Along each upper side of a rover's open electronics box runs a 505 mm rail that also carries the payload: 100 N shared by the pair, but possibly all on one. From either end, a 25 mm square cross rail meets its inner face over the first 25 mm and a 25 mm square post meets its underside there. Brackets on those two faces have 4.9 mm holes at 45 and 64 mm from each end. The side wall lies on the outer face and is fixed through 3.3 mm holes at 12.5, 87.5, 252.5, 417.5 and 492.5 mm. Two rails a year are wanted, for the left and right of one rover used outdoors in dry weather.

To sit flush with posts and cross rails the section should be 25 mm square. A 25 x 25 x 2 tube in 6061-T6 is ample: with the whole 100 N in the middle of the 455 mm between the cross rails, the moment is 11 N m, the stress about 9 MPa and the sag under 0.2 mm.

It is sawn to 505 mm and drilled in a jig. All hole stations are symmetrical about the middle, so the same rail fits left or right when turned end for end, and no handed part is needed.

The bracket holes run through both walls in each direction, so the rail is drilled from two sides, the outer face and the underside, and need not be turned to a third for the holes in its inner face. The wall's 3.3 mm rivet holes are in the outer face only. The two end ones sit 12.5 mm in, beyond the brackets.

The part in CadQuery (millimetres):

```python
"""Top side rail. x runs along it from its middle; its outer face is at -y and its underside at -z."""

import cadquery as cq

TUBE, TUBE_WALL = 25, 2
BOX_L = 505
BRACKET_HOLES = (20, 39)
BIG_RIVET_HOLE, RIVET_HOLE = 4.9, 3.3
SIDE_RIVETS, SIDE_END_RIVET = (-165, 0, 165), 240
BOTH = (-1, 1)


def bracket_holes(span):
    """Rivet stations of the brackets in two inside corners that lie span apart."""
    return [end * (span / 2 - s) for end in BOTH for s in BRACKET_HOLES]


def through(stations, plane, d):
    """Holes through both walls."""
    return cq.Workplane(plane).pushPoints([(s, 0) for s in stations]).circle(d / 2).extrude(TUBE, both=True)


def one_wall(stations, plane, d=RIVET_HOLE):
    return cq.Workplane(plane).pushPoints([(s, 0) for s in stations]).circle(d / 2).extrude(TUBE)


SIDE_BRACKETS = bracket_holes(BOX_L - 2 * TUBE)

tube = (
    cq.Workplane("YZ", origin=(-BOX_L / 2, 0, 0))
    .rect(TUBE, TUBE)
    .rect(TUBE - 2 * TUBE_WALL, TUBE - 2 * TUBE_WALL)
    .extrude(BOX_L)
    .cut(through(SIDE_BRACKETS, "XZ", BIG_RIVET_HOLE))
    .cut(through(SIDE_BRACKETS, "XY", BIG_RIVET_HOLE))
    .cut(one_wall(SIDE_RIVETS + (-SIDE_END_RIVET, SIDE_END_RIVET), "XZ"))
)

result = tube
```
